An energy chain carries hoses along the top of a lifter's boom. Its upper run needs a cover against knocks, falling glass and fingers.

- Mounting: upright stay plates on the right side only, outer face 80 mm from the boom's middle, with M5 threads at 0, 60, 290 and 350 mm along the boom (datum: the first) and all at one height. The stays reach 20 mm above the threads; the rear one goes from 25 mm behind the first thread to 82 mm ahead of it, the front one from 270 to 365 mm.
- Chain: 132 mm wide and 36 mm deep, centred on the boom, its top at most 12 mm above the threads. The run falls toward the boom's tip: with the boom drawn in, the chain's top is 13.5 mm below the threads at 680 mm. It runs lengthwise and must not touch.
- The left trough plate's outer face is also 80 mm from the middle.
- Cover from just behind the first thread to at least 650 mm; moving parts come back to 790 mm.
- Someone may lean on the free end with 200 N.
- Outdoor use, 100 a year.

The free end stands 330 mm beyond the last screw, so 200 N bends the cover with 66 Nm. A flat 4 mm strip of this width would see some 150 MPa and sag by some 13 mm. Bent to a channel with 70 mm flanges, the same sheet sees about 6 MPa. With the boom drawn out, the flanges also cover the whole depth of the upper run's sides. With the boom drawn in, the chain's top is 39.5 mm below the roof at the free end. Flanges 44 mm deep would cover only its top 4.5 mm there, and fingers could reach it. At 70 mm they cover 30.5 mm of its 36 mm and leave 5.5 mm bare.

The stays hold the right side only. On the left edge, 160 mm from them, the 200 N also twists the cover with 32 Nm. Carried by the 95 mm of sheet along the front stay, that would be some 500 MPa in 2 mm sheet, and even shared evenly by both stays 240 MPa, while mild steel yields at 235 MPa: the cover would fold down on to the chain. So the sheet is 4 mm thick, bent to an inside radius of 4 mm. At the front stay it sees some 130 MPa, and it gives an eighth as much as 2 mm sheet. The boom's designer is asked for screws 2 mm longer, M5 x 10 in place of M5 x 8.

The channel is 160 mm wide inside, so it fits over the stays and the trough. Its roof is 26 mm above the screws, 14 mm clear of the chain. It is 708 mm long, from 28 mm behind the first thread to 680 mm ahead of it, short of the moving parts.

Four 5.5 mm holes are in the right flange only, since the left has nothing to screw to. At 4 mm, mild steel is enough. It is cut by laser and takes two bends.

The part in CadQuery (millimetres):

```python
"""Chain guard.

x lies across the boom from its middle, with the right side at -x; y is up, with the threads at 338.
z runs toward the boom's tip from the middle of the guard's length, with the first thread at -326.
GUARD_S and GUARD_SCREWS count along the boom with the first thread at -20.
"""

import cadquery as cq


def grid(xs, ys):
    return [(x, y) for x in xs for y in ys]


CLEAR = {3: 3.2, 5: 5.5, 6: 6.6, 8: 9, 10: 11, 12: 13.5, 16: 17.5, 20: 20.5}  # clearance holes
TROUGH_Y = 75
TROUGH_T = 5
GUARD_S = (-48, 660)
GUARD_TOP = 368
GUARD_H = 74  # the flanges reach down the chain's sides where it lies lowest, with the boom drawn in
GUARD_T = 4  # held on the right side only, thinner sheet would fold under a load on the left edge
GUARD_R = 4
GUARD_SCREWS = grid((-20, 40, 270, 330), [338])

wide = GUARD_S[1] - GUARD_S[0]
inside = 2 * (TROUGH_Y + TROUGH_T)


def block(width, height, r):
    """A block up from the flanges' lower edges, with its two upper corners rounded."""
    return (
        cq.Workplane("XY", origin=(0, GUARD_TOP - GUARD_H, 0))
        .box(width, height, wide, centered=(True, False, True))
        .edges("|Z and >Y")
        .fillet(r)
    )


cuts = (
    cq.Workplane("YZ", origin=(-TROUGH_Y - 20, 0, 0))
    .pushPoints([(t, s - sum(GUARD_S) / 2) for s, t in GUARD_SCREWS])
    .circle(CLEAR[5] / 2)
    .extrude(20)
)

strip = (
    block(inside + 2 * GUARD_T, GUARD_H, GUARD_R + GUARD_T)
    .cut(block(inside, GUARD_H - GUARD_T, GUARD_R))
    .cut(cuts)
)

result = strip
```
